The pen arm of a toy drawing machine slides and pivots on a fixed upright. Design that upright, for 20,000 machines a year. Heights are from the top of the plywood deck, which is 2 mm thick.

- Held below the deck in a plastic flange 7 mm deep, with a 1.97 mm bore. It is pushed through until it meets the bench, flush with the flange.
- It passes the deck in a 2.3 mm hole.
- The arm, 2 mm thick, runs on it with a 3 mm slot, its underside at 46 mm.
- Push-on collars, 3 mm high with a 1.9 mm bore, sit below and above the arm. The upper one's top is at 52 mm.
- Worst load: 5 N sideways at the arm, 49 mm above the flange. It must not stay bent.
- Children handle it; dry rooms.

The bores call for a 2 mm rod. Its length adds up from the bench: 7 in the flange, 2 through the deck, 52 to the top of the upper collar, and 1 to spare, so 62 mm.

The load decides the steel. 5 N x 49 mm on a section modulus of 0.785 mm³ gives 312 MPa. Soft wire would be about to bend. Hardened 23MnB4 bolt steel bears roughly twice that.

A plain pin like this is cut from wire on a header, with no turning. The stretch inside the flange is knurled, because 0.03 mm of interference on a smooth rod would be a weak hold. The rest stays smooth for the arm and the collars.

Both ends have a 0.3 mm chamfer, which starts the rod in the flange and the collars on the rod, and takes off the sharp edge. The top end stays bare, so the toy test has to judge it.

CAD program (OpenSCAD, mm):

```openscad
// Post. z = 0 is its foot on the bench, 9 mm below the top of the deck. The knurl on its lowest 7 mm isn't drawn.

$fn = 96;

// 2 mm model shaft
rod_d = 2;
rod_chamfer = 0.3;
post_l = 62;

module pin(d, length, chamfer) {
    r = d / 2;
    rotate_extrude()
        polygon([
            [0, 0],
            [r - chamfer, 0],
            [r, chamfer],
            [r, length - chamfer],
            [r - chamfer, length],
            [0, length]
        ]);
}

pin(rod_d, post_l, rod_chamfer);
```
